An analyser parks its liquid zones in 1.1 m of clear plastic tube, 1.59 mm outside and 0.8 mm bore, which is wound into a tight coil on this core. One end of the core butts against a 1.5 mm steel lip and is held by an M3 × 8 screw through a 3.4 mm hole in it; cable ties round the coil carry the rest. From that lip about 80 mm of length is free along the axis. A ledge lies 7 mm above the axis and a panel 9 mm behind it, with a screw head standing 3.1 mm out of the panel, 5.5 mm from the lip; the wound tube must touch none of them. The turns mustn't slide off. It stays at room temperature and may get wet. The yearly run is 60.

The ledge and the screw head decide the diameter. An 8.2 mm core with one layer of tube is 11.4 mm across, which leaves 1.3 mm under the ledge and 3.3 mm to the panel, just 0.2 mm clear of the screw head. The M3 screw has as much play to each side in its 3.4 mm hole, so the core must be held away from the panel while the screw is tightened. Each turn then takes 30.8 mm of tube, so 35 turns use 1.08 m.

At 1.65 mm pitch the winding is 59.3 mm long. The waist is 60.7 mm, between two 10 mm ends that stand 0.9 mm proud and keep the turns in place. With the ends the spool is 69 mm long, inside the free 80.

It is turned from acetal rod, which is smooth against the soft tube and hardly swells when wet. The lip end is tapped M3, 8 mm deep; past the lip the screw reaches 6.5 mm into it.

The part in build123d (millimetres):

```python
"""Coil spool. z = 0 is its free end; the tapped end, at z = SPOOL_L, butts against the lip."""

from build123d import *

PITCH = {2.5: 0.45, 3: 0.5, 4: 0.7}
RUN_OUT = 3  # pitches of drilled hole beyond a blind thread
LEAD_IN = 0.5
EDGE = 0.3
WIDTH = 146
SHEET = 1.5
THIN = 1.59
COIL_X = 81.5
COIL_TURNS = 35
COIL_PITCH = 1.65
SPOOL_X, SPOOL_D, SPOOL_END_D = 75.5, 8.2, 10
SPOOL_L = WIDTH - SHEET - SPOOL_X
DOWN = (Align.CENTER, Align.CENTER, Align.MAX)


def chamfered(profile):
    """The corners of a profile; a third number chamfers that corner."""
    points = []
    for before, (r, z, *size), after in zip(profile[-1:] + profile, profile, profile[1:] + profile[:1]):
        corner = Vector(r, z)
        ends = [corner + (Vector(*p[:2]) - corner).normalized() * size[0] for p in (before, after)] if size else [corner]
        points += [(p.X, p.Y) for p in ends]
    return points


def half_section(profile):
    """The sketch that a turned piece is revolved from: (radius, z) all round."""
    with BuildSketch(Plane.XZ) as sketch:
        with BuildLine():
            Polyline(chamfered(profile), close=True)
        make_face()
    return sketch.sketch


def drill(place, d, depth):
    """A flat-ended hole into the face at place, whose z points out of the metal."""
    with Locations(place):
        Cylinder(d / 2, depth, align=DOWN, mode=Mode.SUBTRACT)


def tap(place, size, depth):
    """A blind thread, drawn at its major diameter, with the drilled hole beyond it."""
    drill(place, size - PITCH[size], depth + RUN_OUT * PITCH[size])
    drill(place, size, depth)


SPOOL_WAIST = (COIL_X - THIN / 2 - 0.7 - SPOOL_X, COIL_X + COIL_TURNS * COIL_PITCH + THIN / 2 + 0.7 - SPOOL_X)
SPOOL_PROFILE = [(0, 0), (SPOOL_END_D / 2, 0, LEAD_IN), (SPOOL_END_D / 2, SPOOL_WAIST[0]), (SPOOL_D / 2, SPOOL_WAIST[0]), (SPOOL_D / 2, SPOOL_WAIST[1]),
                 (SPOOL_END_D / 2, SPOOL_WAIST[1]), (SPOOL_END_D / 2, SPOOL_L, EDGE), (0, SPOOL_L)]
SPOOL_TAP = 8

with BuildPart() as part:
    revolve(half_section(SPOOL_PROFILE), Axis.Z)
    tap(Pos(0, 0, SPOOL_L), 3, SPOOL_TAP)

result = part.part
```
